Two towers of a positioner each need a block that holds a guide at 30 degrees on top of a moving slide. The same piece must fit the left and the right tower.

Datum: slide's top z 0, x toward the plate.
- Slide threads M2 at (14.5, 0) and 12 mm from it, at 30 degrees to x, on one side or the other according to the tower.
- 2 mm dowels at (6.5, 0) and (22.5, 0), standing 2.7 high.
- The slide's edge runs 16 mm from the first thread, square to the line of the two threads. Beyond it a neighbouring slide passes at z 0.
- Guide cradle above: 23 x 41, falling toward the plate, underside centre at x 20.25, z 15.58. M2 screws 16 up and down the slope, two dowels 6.55 either side.
- Load 10 N down, 10 N sideways at x 33, z 28.
- 80 a year, in a mass-limited device.

A solid block is the simplest stiff support here, and in 6061 aluminium it stays light. It is milled, with the slope cut on an angle plate.

The block is 23 wide like the cradle and 36.5 long. At the toe it is still 5.7 high, so there is no feather edge and the lower cradle screw has metal to bite in.

Three screw holes serve two towers: one at the pivot and one on each side at 30 degrees. Each tower uses two. The heads sit 3.8 above the slide, in bores open to the slope, so they are tightened before the cradle covers them.

The sole is cut back by 0.5 beyond a pointed line that lies inside the slide's edge on either side, so the toe passes over the neighbour whichever tower it stands on.

Dowel holes below are 2.03 for slipping over the pins; those in the slope are 2.0 for pressing. Small M1.6 threads in the back and the upper lip are extra.

The model, in build123d:

```python
"""Outer wedge."""

from math import cos, radians, sin, tan
from build123d import *

SEATS = {1.6: (2, 3.4, 1.7), 2: (2.2, 4.2, 2.2), 4: (4.5, 8, 3.5)}  # by thread: clearance hole, counterbore, its depth
CLAMP_DEEP = 3.5
PIN_D, PIN_DEEP = 2, 3.5  # ISO 2338 m6 in holes reamed H7
PIN_SLIP = 2.03  # oversize dowel reamer: the storey above slips over its two dowels
PASSING = 0.5  # an outer tower's saddle and wedge pass so far above the middle tower
BAR_W = 3.9
GUIDE_W = 17
BAR_X = (GUIDE_W - BAR_W) / 2
STAGE_W = 32
STAGE_L = 82
SLIDE_XS, SLIDE_YS = (-12, 0, 12), (-35, -20, -5, 5, 20, 35)  # M2
SLOPE, SPLAY = 30, 30
SIN, COS, TAN = sin(radians(SLOPE)), cos(radians(SLOPE)), tan(radians(SLOPE))
WEDGE_W, WEDGE_BACK, WEDGE_LIP, WEDGE_L, UNDERCUT = 23, 21.5, 5, 36.5, 7.5
UNDERCUT_R = 5.5
WEDGE_PIVOT, WEDGE_FLOOR, WEDGE_DOWEL = 14.5, 3.8, 8
CRADLE_TAPS = {True: (7, 4.2), False: (4.2, 4.2)}  # depths in the middle and in an outer wedge
LIP_HOLES, BACK_HOLE_Z, BACK_HOLE_R = (4, 9), 16, 2.2
CRADLE_L = 41
CRADLE_GRID, CRADLE_DOWELS = (1, 32, 1, 2), [(-BAR_X, 0), (BAR_X, 0)]


def grid(*pattern):
    return [(p.position.X, p.position.Y) for p in GridLocations(*pattern).local_locations]


def seat(d):
    hole, bore, deep = SEATS[d]
    return hole / 2, bore / 2, deep


RIDGE = (WEDGE_LIP * SIN, WEDGE_BACK + WEDGE_LIP * COS)
ON_SLOPE = Pos(RIDGE[0], 0, RIDGE[1]) * Rot(0, SLOPE, 0) * Rot(0, 0, -90) * Pos(0, CRADLE_L / 2, 0)
SPLAYED = Vector(cos(radians(SPLAY)), sin(radians(SPLAY)))
SLIDE_DOWELS = [(t * SPLAYED.X, end * (SLIDE_YS[-1] + t * SPLAYED.Y)) for end in (1, -1) for t in (-WEDGE_DOWEL, WEDGE_DOWEL)]
BACK_HOLES = [(p.position.X, BACK_HOLE_Z + p.position.Y) for p in PolarLocations(BACK_HOLE_R, 3)]
SOLE_EDGE = [(WEDGE_PIVOT + (STAGE_W / 2 - PASSING - abs(y) * SPLAYED.Y) / SPLAYED.X, y) for y in (-WEDGE_W / 2 - 1, 0, WEDGE_W / 2 + 1)]
SOLE = [(-1, SOLE_EDGE[0][1]), *SOLE_EDGE, (-1, SOLE_EDGE[2][1])]


def wedge_holes(middle):
    """Where a wedge meets the cross slide's threads; the outer wedge fits on either side."""
    if middle:
        return [(STAGE_L / 2 + UNDERCUT - y, 0) for y in SLIDE_YS[-2:]]
    arm = SPLAYED * SLIDE_XS[2]
    return [(WEDGE_PIVOT, 0), (WEDGE_PIVOT + arm.X, -arm.Y), (WEDGE_PIVOT + arm.X, arm.Y)]


def wedge_dowels(middle):
    if middle:
        return [(STAGE_L / 2 + UNDERCUT - y, x) for x, y in SLIDE_DOWELS[:2]]
    return [(WEDGE_PIVOT - WEDGE_DOWEL, 0), (WEDGE_PIVOT + WEDGE_DOWEL, 0)]


def wedge_outline(middle):
    back = [(UNDERCUT, WEDGE_BACK - UNDERCUT * TAN), (UNDERCUT, 0)] if middle else [(0, 0)]
    return [(WEDGE_L, 0), (WEDGE_L, RIDGE[1] - (WEDGE_L - RIDGE[0]) * TAN), RIDGE, (0, WEDGE_BACK), *back]


def at(frames, points, z=0, turn=Rot()):
    """Each of the points, at height z, in each of the frames."""
    return [frame * Pos(x, y, z) * turn for frame in frames for x, y in points]


middle = False

with BuildPart() as wedge:
    with BuildSketch(Plane.XZ) as outline:
        Polygon(*wedge_outline(middle), align=None)
        if middle:
            fillet(outline.vertices().sort_by_distance((*wedge_outline(middle)[-2], 0))[0], UNDERCUT_R)
    extrude(amount=WEDGE_W / 2, both=True)
    with Locations((0, 0, WEDGE_FLOOR + SEATS[2][2])), Locations(wedge_holes(middle)):
        CounterBoreHole(*seat(2))
    with Locations(wedge_dowels(middle)):
        Hole(PIN_SLIP / 2, PIN_DEEP)
    with Locations(at([ON_SLOPE], CRADLE_DOWELS)):
        Hole(PIN_D / 2, PIN_DEEP)
    for point, deep in zip(grid(*CRADLE_GRID), CRADLE_TAPS[middle]):
        with Locations(ON_SLOPE * Pos(*point)):
            Hole(2 / 2, deep)
    with Locations(ON_SLOPE), Locations(Plane.XZ.offset(CRADLE_L / 2)), Locations([(-y, -WEDGE_LIP / 2) for y in LIP_HOLES]):
        Hole(1.6 / 2, CLAMP_DEEP)
    if not middle:
        with Locations(Plane.YZ), Locations(BACK_HOLES):
            Hole(1.6 / 2, CLAMP_DEEP)
        with BuildSketch():
            Rectangle(2 * WEDGE_L, WEDGE_W, align=(Align.MIN, Align.CENTER))
            Polygon(*SOLE, align=None, mode=Mode.SUBTRACT)
        extrude(amount=PASSING, mode=Mode.SUBTRACT)

result = wedge.part
```
